An operator steers a crawler along a weld by a laser line on the steel. The laser needs a holder that sets it over the seam on any pipe size.

1. The holder sits on a bracket's flat top and is held by one M4 thumb screw, which is the datum.
2. Seen from above, the bracket reaches 7 mm forward of that screw and 13 mm to each side.
3. The seam runs fore and aft. Depending on the pipe, it lies from 29 mm left of the screw to 11 mm right of it.
4. The laser is a 14 mm cylinder with a 16 mm collar, weighs 18 g and points straight down. It must turn in the holder to align its line, then be locked with an M4 wing screw.
5. It is set by hand, outdoors.
6. 150 a year.

A swinging arm covers the seam's whole range with the one thumb screw that is already there; a slide would need a second guide.

The reach must exceed 29 mm. I take 38 mm: the arm then points 50° to the left for flat plate and 17° to the right for the smallest pipe. At both ends the laser's body stays clear of the bracket.

The load is trifling, so the clamping sets the sizes. The plate is 8 mm thick, which leaves 2 mm on each side of the M4 thread that enters the laser's bore from the edge. The wall there is 6 mm, for enough thread; elsewhere round the bore it is at least 3.4 mm. The laser's collar rests on the top face.

Toward the pivot the arm tapers to about 11 mm. It is milled from 6061-T6 plate, bored for the laser and anodised.

CAD program (CadQuery, mm):

```python
"""Laser arm."""

import cadquery as cq

CLEAR = {2.5: 2.9, 3: 3.4, 4: 4.5, 5: 5.5}
LEAD_IN = 0.3
LASER_REACH = 38
LASER_D = 14
LASER_ARM_T = 8


def outline(corners, thickness):
    """A slab on a polygon whose corners are rounded each to its own radius."""
    body = cq.Workplane("XY").polyline([(x, y) for x, y, _ in corners]).close().extrude(thickness)
    for x, y, r in corners:
        corner = cq.selectors.NearestToPointSelector((x, y, thickness / 2))
        body = body.edges("|Z").edges(corner).fillet(r)
    return body


arm = outline(
    [
        (-5, -4.5, 4.5),
        (LASER_REACH - 8, -13, 8),
        (LASER_REACH + 11, -13, 7),
        (LASER_REACH + 11, 12, 10),
        (-5, 4.5, 4.5),
    ],
    LASER_ARM_T,
)

# A fitted bore with a lead-in at its mouth.
arm = (
    arm.faces(">Z")
    .workplane(origin=(0, 0, 0))
    .hole(CLEAR[4])
    .pushPoints([(LASER_REACH, 0)])
    .cskHole(LASER_D, LASER_D + 2 * LEAD_IN, 90)
)

result = arm.cut(
    cq.Workplane("XZ").center(LASER_REACH, LASER_ARM_T / 2).circle(4 / 2).extrude(14)
)
```
